We need the lock for a ball-and-socket coupling on overhead lines: 300,000 a year, outdoors for good.

Measure from the socket's axis and floor. The seated ball is 32.3 mm across, and its underside hangs 9.8 mm above the floor. If it sinks 7.1 mm it can slide out at the front. Your part must prevent that, yet leave the ball free to swivel.

At the back is a wall with faces at 26 and 32 mm from the axis. Through it, at floor level, goes an opening 17 mm wide and 7 mm high, its upright edges rounded to 1.5 mm. The outer face is curved: it lies 32 mm back in the middle, but 31.4 mm back at 10 mm to either side. Inside the wall a pocket 25 mm wide and 7 mm high joins the ball's room, which is 36 mm across.

A lineman's hook pulls the lock backward with 50 to 500 N. Once pulled, it must clear the ball, stay out, stay captive, and reach no further than 70 mm from the axis. A push sends it home.

One springy piece can block, latch and stay captive, so I bend a W from spring-hard 301 stainless flat wire, 1.5 mm thick and 5.5 mm high. Standing 5.5 mm off the floor, it lets the ball sink only 4.3 mm of the 7.1 mm it needs.

Two legs run from an eye outside the wall to loops under the ball, and arms return to the opening. The wall sits between a hump and an out-turned tip on each arm. The tips span 28 mm free and 22.5 mm when sprung into the 17 mm opening, so they stop the push home at the wall's outer face.

Each hump is 2.2 mm high. Its 50 degree flank resists the pull, but without preload in the arms only up to an estimated 25 to 37 N. Its 6.2 degree ramp makes the push home easy and holds the clip out once pulled.

Such a clip would let go 13 to 25 N short of the 50 N it must withstand, because the rounded hump loses its slope as the arms bend in. So I open each loop by 4.4 degrees: the free arms stand 2 mm further out at the humps, and the opening keeps them sprung. That raises the pull to an estimated 78 to 124 N, to be tested.

The loops are 23.3 mm wide, fit the pocket and stop the clip after 26 mm. The eye then reaches 65.5 mm, and the loops clear the ball by about 2 mm. Bends keep an inside radius of at least 1.5 thicknesses.

CAD program (CadQuery, mm):

```python
"""Locking clip. Locked, the socket's wall lies between humps and tips; pulled, the ramps keep the loops against it.

The origin is on the socket's axis at the wire's mid-height, 2.75 mm above the floor when the clip rests on it; the back is at -X.
The clip is drawn free: in the socket, the opening holds the arms 2 mm further in at the humps.
"""

from math import acos, cos, degrees, radians, sin, tan
import cadquery as cq

WINDOW_W = 17
CLIP_W, CLIP_T, CLIP_EDGE_R = 1.5, 5.5, 0.5
EYE_X, EYE_R, LEG_L, LEG_ANGLE, LOOP_R, BEND_R = -35.5, 3.25, 38.5, 2, 4.5, 3
HUMP_H, HUMP_ANGLE, RAMP_ANGLE = 2.2, 50, 6.2
PRELOAD_ANGLE = 4.4  # each loop is opened by this, so that the opening keeps the arms sprung
TIP_X, TIP_L, TIP_ANGLE = -29.7, 0.5, 90
LOOP_X = EYE_X + LEG_L * cos(radians(LEG_ANGLE)) + (EYE_R + LOOP_R) * sin(radians(LEG_ANGLE))
LOOP_Y = (EYE_R + LOOP_R) * cos(radians(LEG_ANGLE)) - LEG_L * sin(radians(LEG_ANGLE))


def clip_runs():
    """Half the clip as runs (straight, bend angle, bend radius): from the eye along the leg, round the loop, and back along the arm."""
    shoulder = acos(1 - (LOOP_Y + LOOP_R - (WINDOW_W - CLIP_W) / 2) / (2 * BEND_R))
    slopes = radians(RAMP_ANGLE), radians(HUMP_ANGLE)
    ramp, flank = [(HUMP_H - 2 * BEND_R * (1 - cos(slope))) / sin(slope) for slope in slopes]
    hump_l = sum(HUMP_H / tan(slope) + 2 * BEND_R * tan(slope / 2) for slope in slopes)
    notch = LOOP_X - 2 * BEND_R * sin(shoulder) - hump_l - TIP_X
    return [(0, -90 - LEG_ANGLE, EYE_R), (LEG_L, 180 + LEG_ANGLE - PRELOAD_ANGLE, LOOP_R), (0, degrees(shoulder), BEND_R),
            (0, -degrees(shoulder) - RAMP_ANGLE, BEND_R), (ramp, RAMP_ANGLE + HUMP_ANGLE, BEND_R),
            (flank, -HUMP_ANGLE, BEND_R), (notch, -TIP_ANGLE, BEND_R), (TIP_L, 0, 0)]


def polar(length, angle):
    return cq.Vector(length * cos(radians(angle)), length * sin(radians(angle)))


def clip_line():
    here, heading = cq.Vector(EYE_X - EYE_R, 0), 90
    path = cq.Workplane("XY").moveTo(here.x, here.y)
    for length, angle, radius in clip_runs():
        if length:
            here = here + polar(length, heading)
            path = path.lineTo(here.x, here.y)
        if angle:
            middle, end = [here + polar(2 * radius * sin(radians(abs(turn) / 2)), heading + turn / 2)
                           for turn in (angle / 2, angle)]
            path = path.threePointArc(middle, end)
            here, heading = end, heading + angle
    return path


section = cq.Sketch().rect(CLIP_W, CLIP_T).vertices().fillet(CLIP_EDGE_R)

result = (
    cq.Workplane("XZ", origin=(EYE_X - EYE_R, 0, 0))
    .placeSketch(section)
    .sweep(clip_line())
    .mirror("XZ", union=True)
)
```
